Above the base of a delivery robot lies a bare aluminium deck plate, 410 x 680 mm with bowed ends and 10 thick, which needs a clean white cover that also hides the cables just under it. From the centre of the plate's top face, y to the rear, these come through or lie on the plate: M8 screw heads, 13 mm wide, at (±55, -200) and (±70, 282); a hatch lid 306 x 444, centred at y = 39; two upright feet, 3 thick and 172 wide, from y = ±298 to ±336, narrowing outward to 72, each under an upright that overhangs it, 200 wide, from y = ±295 to ±339; and light leads with 10 mm holes at (±94.5, ±308). M4 threads wait at (±118, ±308). A lidar looks out between the cover and the base, whose top, with the liner that lies on it, is 47 mm down; leave it 15 mm. Stay within 440 x 710 and 20 mm above the plate. 600 a year, with little money for tools.

The cover carries no load, so a thin shell will do. At 600 a year and this size, vacuum forming in white ABS needs only a one-sided tool; the openings are routed afterwards.

It is 424 × 694 mm outside with a 2.5 mm wall, which leaves about 3 mm round the plate's edge. The rim reaches 29 mm below the plate's top: far enough to hide the cables, with 18 mm left open for the lidar. The walls lean 3 degrees so that the sheet comes off the tool, and the top edge has a radius of 5 mm.

The openings for the feet and the lid have 1 mm of play all round. The uprights reach over the edges of the feet's openings, 0.5 mm above the cover, so the cover goes on before them. The M8 heads get 16 mm holes, the light leads 10 mm holes. Four M4 screws at the given threads hold the cover, through 4.5 mm holes.

CAD program (FreeCAD, mm):

```python
"""Deck cover. The origin lies on the floor, 273 below the centre of the deck plate's top face; y runs to the rear."""

import math

import FreeCAD as App
import Part
from FreeCAD import Vector

CLEAR = {2.5: 2.9, 3: 3.4, 4: 4.5, 5: 5.5, 6: 6.6, 8: 9}
DECK_PLAN = (424, 694, 90, 900)
DECK_Z, DECK_WALL, DECK_DRAFT, DECK_EDGE = 244, 2.5, 3, 5
DECK_SCREWS, DECK_BOLT_HOLE = [(s * 118, e * 308) for e in (-1, 1) for s in (-1, 1)], 16
HATCH_Y = (-178, 256)
HATCH_CORNER = 12
LID_W = 306
LID_LAP = 5
LID_GAP = 1
POSTS = [(s * x, y) for x, y in ((55, -200), (110, -118), (70, 282)) for s in (-1, 1)]
END_POSTS = POSTS[:2] + POSTS[4:]
DECK_PLATE_Z = 263
DECK_PLATE_T = 10
DECK_PLATE_TOP = DECK_PLATE_Z + DECK_PLATE_T
TRAY_L = 588
SHIM = (144, 15, 1)  # between each upright and the trays that the uprights carry; only its thickness, the last value, counts here
MAST_Y = TRAY_L / 2 + SHIM[2]
LIGHT_Y = 13
LIGHT_X, LIGHT_HOLE = 94.5, 10  # passes the plug of the light's lead
FOOT_PLAN = [(86, 3), (86, 20), (36, 41)]  # one side
SIDES = (-1, 1)


def cos(angle):
    return math.cos(math.radians(angle))


def tan(angle):
    return math.tan(math.radians(angle))


def grid(size, centre=(0, 0)):
    """The four corners of a hole pattern."""
    return [(centre[0] + s * size[0] / 2, centre[1] + e * size[1] / 2) for e in SIDES for s in SIDES]


def both_sides(half):
    """A closed outline from its +x side."""
    return [*half, *((-x, y) for x, y in reversed(half))]


MASTS = [
    App.Placement(Vector(0, -MAST_Y, 0), App.Rotation(Vector(0, 0, 1), 180)),
    App.Placement(Vector(0, MAST_Y, 0), App.Rotation()),
]
LIGHT_LEADS = grid((2 * LIGHT_X, 2 * (MAST_Y + LIGHT_Y)))


def holes(z, points, d, depth):
    """Cutters for plain holes, from z upward."""
    return [Part.makeCylinder(d / 2, depth, Vector(x, y, z)) for x, y in points]


def rounded(points, radius, gap=0.0):
    """The face in a counterclockwise outline with round corners, widened by gap all round."""
    points = [Vector(x, y, 0) for x, y in points]
    arcs = []
    for before, corner, after in zip(points[-1:] + points[:-1], points, points[1:] + points[:1]):
        ways = [(corner - before).normalize(), (after - corner).normalize()]
        a, b = [Vector(-w.y, w.x, 0) for w in ways]
        centre = corner + (a + b) * (radius / (1 + a.dot(b)))
        middle = (a + b).normalize()
        arcs.append([centre - v * (radius + gap) for v in (a, middle, b)])
    edges = []
    for arc, following in zip(arcs, arcs[1:] + arcs[:1]):
        edges.append(Part.Arc(*arc).toShape())
        edges.append(Part.LineSegment(arc[2], following[0]).toShape())
    return Part.Face(Part.Wire(edges))


def plan(size, inset, z):
    """Straight sides, bowed ends and round corners."""
    a, b, r, bow = size[0] / 2 - inset, size[1] / 2 - inset, size[2] - inset, size[3] - inset
    rise = math.sqrt((bow - r) ** 2 - (a - r) ** 2)
    side = b - bow + rise
    turn = math.degrees(math.atan2(rise, a - r))
    up = Vector(0, 0, 1)
    return Part.Wire([
        Part.makeLine(Vector(a, -side, z), Vector(a, side, z)),
        Part.makeCircle(r, Vector(a - r, side, z), up, 0, turn),
        Part.makeCircle(bow, Vector(0, b - bow, z), up, turn, 180 - turn),
        Part.makeCircle(r, Vector(r - a, side, z), up, 180 - turn, 180),
        Part.makeLine(Vector(-a, side, z), Vector(-a, -side, z)),
        Part.makeCircle(r, Vector(r - a, -side, z), up, 180, 180 + turn),
        Part.makeCircle(bow, Vector(0, bow - b, z), up, 180 + turn, 360 - turn),
        Part.makeCircle(r, Vector(a - r, -side, z), up, 360 - turn, 360),
    ])


def at_height(edges, z):
    return [e for e in edges if all(abs(v.Z - z) < 0.01 for v in e.Vertexes)]


def lid_outline(gap=0.0):
    half = [(LID_W / 2, HATCH_Y[0] - LID_LAP), (LID_W / 2, HATCH_Y[1] + LID_LAP)]
    return rounded(both_sides(half), HATCH_CORNER, gap)


def deck_body(wall=0.0):
    """The drafted deck solid, its top edge rounded, with its faces set in by wall."""
    top, inset = DECK_PLATE_TOP + DECK_WALL - wall, wall / cos(DECK_DRAFT)
    lower = plan(DECK_PLAN, inset, DECK_Z)
    upper = plan(DECK_PLAN, inset + (top - DECK_Z) * tan(DECK_DRAFT), top)
    body = Part.makeLoft([lower, upper], True, True)
    return body.makeFillet(DECK_EDGE - wall, at_height(body.Edges, top))


def foot_outline(gap=0.0):
    return rounded(both_sides(FOOT_PLAN), 4, gap)


part = deck_body().cut(deck_body(DECK_WALL))

base = Vector(0, 0, DECK_PLATE_TOP)
through = Vector(0, 0, DECK_WALL)
foot = foot_outline(1).extrude(through)
cutters = [foot.transformed(mast.toMatrix()).translated(base) for mast in MASTS]
cutters.append(lid_outline(LID_GAP).extrude(through).translated(base))
cutters += holes(DECK_PLATE_TOP, END_POSTS, DECK_BOLT_HOLE, DECK_WALL)
cutters += holes(DECK_PLATE_TOP, DECK_SCREWS, CLEAR[4], DECK_WALL)
cutters += holes(DECK_PLATE_TOP, LIGHT_LEADS, LIGHT_HOLE, DECK_WALL)

result = part.cut(cutters)
Part.show(result)
```
